Carries a mower's blade motor and slides 45 mm up and down through the housing floor. Datum: blade axis, z 0 at the carrier's underside.

- Motor 50 x 62 mm, face at z 3, with a 22 mm pilot and four M4 threads on radius 18. No water may pass its face.
- Blade hub below: top at z -3, recess 27 mm wide to z -5.5. Keep grass from the shaft.
- A fixed rubber lip, 55.8 mm free bore, wipes the outside from z 2 to 48. The floor's opening is 59 mm.
- Steel pillars, 7.95 mm, at (±45, 0); their spacing varies.
- A brass nut at (-45, -22), 12.08 mm wide, z 67 to 79, with a 15 x 2 mm flange below, lifts with up to 25 N. A 16 mm collar rises to that flange. At either end of the travel the nut jams against a collar on its screw, and a hand on the key then turns it with up to 4 N m.
- Outside the floor's opening, stay between z 61 and 94. At the lowest setting, screw bosses 7.7 mm wide reach up to z 64.5 at (±54, 15), (±54, -43) and (±29, ±34), and 14 mm towers pass right through at (±46, 41). So do two ribs, 2.5 mm thick, at y 23 and -27 from x 51 outward; cables run through them at x 56 to 61.
- Peak motor torque 0.23 N m; 8,000 a year.

One moulding has to seal, slide and hold a motor. PA6-GF30 is stiff and stands the motor's warmth.

The body is a drafted cup, 56.8 mm across at its foot, with a 2.5 mm wall. The mould parts at the arms, at z 62, so no seam runs under the rubber lip.

Only one pillar guides. Its boss holds two flanged bushes, their middles 24.5 mm apart. The load hangs on the blade axis, 50 mm from the nut, so 25 N gives up to 1.25 N m and about 51 N at each bush. The other pillar stands in a slot 10 mm long and 8.15 mm wide, which takes the torque and forgives the spacing.

The arms are 3 mm thick with upright ribs, and a further rib ties nut to guide. The nut's flange pushes up against its seat, above a 17.5 mm recess that admits the collar. The 0.08 mm press fit alone wouldn't keep the nut from turning. With a modulus of 6,000 MPa and friction of 0.2 it presses with 12 MPa and holds about 6 N m when new, but creep can halve that to 3 N m, less than the key's 4 N m. So the nut's designer is asked for a straight knurl on its 12.08 mm body, 0.5 mm in pitch, 10 mm long and 12.3 mm over its crests. About 75 crests then bite 0.15 mm into the 12 mm seat, and 4 N m, or 667 N at 6 mm radius, presses on their 112 mm² of flanks with only 6 MPa.

An O-ring groove surrounds the motor's screws. Below, a 25 mm collar reaches 1.5 mm into the hub's recess as a labyrinth. Nut and bush seats are reamed.

CAD program (CadQuery, mm):

```python
"""Motor cup."""

import math
import cadquery as cq

WALL = 2.5
FINE_DRAFT = math.tan(math.radians(0.6))
BLADE_Y = -165
CUTTER_BOLT_R = 18
CUP_R = 28.4
CUP_FLOOR = 3
CUP_ARM = 62
CUP_GUIDE = 30
CUTTER_GROOVE = (42.4, 46.6, 1.15)
PILLAR_X = 45
CUP_FORK = (10, 8.15, 11)  # length, width and height of the slot that lets the second pillar stray
HEIGHT_AT = (-PILLAR_X, BLADE_Y - 22)
NUT_D = 12.08
NUT_L = 12
NUT_SEAT = 12  # the nut's straight knurl, 12.3 over its crests, bites into it
NUT_Z = 67
BUSH_D = 10


def turned(*profile):
    """A round body from its (radius, z) points."""
    return cq.Workplane("XZ").polyline(profile).close().revolve(360, (0, 0, 0), (0, 1, 0))


def peg(d, tip, root, draft=FINE_DRAFT):
    """A boss or core pin of diameter d at its tip, which grows toward its root."""
    return turned((0, tip), (d / 2, tip), (d / 2 + abs(root - tip) * draft, root), (0, root))


def rod(d, z0, z1):
    return cq.Workplane("XY", origin=(0, 0, z0)).circle(d / 2).extrude(z1 - z0)


def ring(bore, outside, thick):
    return cq.Workplane("XY").circle(outside / 2).circle(bore / 2).extrude(thick)


def rib(start, end, root, tip, thick=1.5):
    """A drafted rib between two points of the plan."""
    way = cq.Vector(end[0] - start[0], end[1] - start[1], 0)
    middle = ((start[0] + end[0]) / 2, (start[1] + end[1]) / 2, root)
    grow = 2 * abs(tip - root) * FINE_DRAFT
    return (
        cq.Workplane(cq.Plane(origin=middle, xDir=way, normal=(0, 0, 1)))
        .rect(way.Length + grow, thick + grow)
        .workplane(offset=tip - root)
        .rect(way.Length, thick)
        .loft(ruled=True)
    )


CUP_GUIDE_AT, CUP_FORK_AT, CUP_NUT_AT = (-PILLAR_X, 0), (PILLAR_X, 0), (HEIGHT_AT[0], HEIGHT_AT[1] - BLADE_Y)
NUT_RECESS = 17.5  # takes the nut's flange and the lower collar

arm, (slot_l, slot_w, slot_h) = CUP_ARM + 3, CUP_FORK

cup = peg(2 * CUP_R, 0, CUP_ARM).faces("<Z").edges().chamfer(1)
cup = cup.union(rod(2 * (CUP_R + 4), CUP_ARM, arm))
for (x, y), wide in ((CUP_GUIDE_AT, 24), (CUP_FORK_AT, 17), (CUP_NUT_AT, 24)):
    cup = cup.union(
        cq.Workplane("XY", origin=(x / 2, y / 2, CUP_ARM))
        .slot2D(math.hypot(x, y) + wide, wide, math.degrees(math.atan2(y, x)))
        .extrude(3)
    )
cup = cup.union(peg(2 * CUP_R + 1.6, arm + 9, arm - 1))
for end in (CUP_GUIDE_AT, CUP_FORK_AT, CUP_NUT_AT):
    cup = cup.union(rib((0, 0), end, arm - 1, arm + 8, 1.8))
cup = cup.union(rib(CUP_GUIDE_AT, CUP_NUT_AT, arm - 1, NUT_Z + NUT_L - 1, 1.8))

guide_at = (*CUP_GUIDE_AT, 0)
cup = cup.union(peg(14.6, CUP_ARM + CUP_GUIDE, arm - 1).translate(guide_at))
cup = cup.cut(rod(BUSH_D, CUP_ARM, CUP_ARM + CUP_GUIDE).translate(guide_at))

cup = cup.union(
    cq.Workplane("XY", origin=(*CUP_FORK_AT, arm - 1))
    .slot2D(slot_l + 5.2, slot_w + 5.2)
    .extrude(CUP_ARM + slot_h - (arm - 1), taper=0.6)
)
cup = cup.cut(
    cq.Workplane("XY", origin=(*CUP_FORK_AT, CUP_ARM))
    .slot2D(slot_l, slot_w)
    .extrude(slot_h, taper=-0.6)
)

nut_at = (*CUP_NUT_AT, 0)
cup = (
    cup.union(peg(NUT_RECESS + 4.5, NUT_Z + WALL, arm - 1).translate(nut_at))
    .union(peg(NUT_D + 5, NUT_Z + NUT_L, NUT_Z).translate(nut_at))
    .cut(peg(NUT_RECESS, NUT_Z, CUP_ARM).translate(nut_at))
    .cut(rod(NUT_SEAT, NUT_Z, NUT_Z + NUT_L).translate(nut_at))
)

cup = cup.cut(peg(2 * (CUP_R - WALL), CUP_FLOOR, arm + 10))
cup = cup.cut(ring(*CUTTER_GROOVE).translate((0, 0, CUP_FLOOR - CUTTER_GROOVE[2])))
cup = cup.union(peg(25, -4.5, 1))  # labyrinth collar, which reaches into the blade hub
cup = cup.cut(peg(22.1, -4.5, CUP_FLOOR))
cup = cup.cut(
    cq.Workplane("XY").polarArray(CUTTER_BOLT_R, 45, 360, 4).circle(4.4 / 2).extrude(CUP_FLOOR)
)

result = cup
```
